A 48 kg traction battery stands in an open tray and must not jump when its vehicle crosses a threshold. Something has to hold it down from above between two upright M8 rods, one at each end, 408 mm apart on the battery's long centre line. The battery's top is 396 × 226 mm, with a 4 mm bevel round the edge. Taking the middle of the top as datum, the supply plug stands at 150 mm along and 70 mm across, and measures 46 × 24 mm; it must stay free to unplug. Allow for a jolt that lifts with twice the battery's weight, about 950 N. The battery is changed from the side by one technician. 300 vehicles are built a year.

Two rods and a flat battery top call for nothing more than a strap across the middle. It is a 5 mm S235 bar, 428 × 40 mm, laser cut with 6 mm corners and powder coated. A 9 mm hole near each end drops over the M8 rods.

The battery's case is much stiffer than the bar, so in a jolt the load moves to the ends. Each rod then holds 475 N, 10 mm outside the flat of the battery's top. That bends the bar with 4.75 N m, or 28 MPa.

At 40 mm wide the bar reaches 20 mm from the centre line. The plug begins at 58 mm, so the battery can be unplugged with the bar still on. With the nuts off, the bar lifts over the rods and comes out sideways.

The model, in OpenSCAD:

```openscad
// Hold-down bar.

$fn = 96;

eps = 0.01;

CLEAR_8 = 9;  // clearance hole for M8
SIDES = [1, -1];

TIE_X = 204;
end = 10;
width = 40;
thickness = 5;
corner = 6;

module outline(size, radius) {
    offset(r = radius)
        square([size[0] - 2 * radius, size[1] - 2 * radius], center = true);
}

module holes(places, d, depth) {
    for (place = places)
        translate([place[0], place[1], -eps])
            cylinder(d = d, h = depth + 2 * eps);
}

difference() {
    linear_extrude(thickness)
        outline([2 * (TIE_X + end), width], corner);
    holes([for (s = SIDES) [s * TIE_X, 0]], CLEAR_8, thickness);
}
```
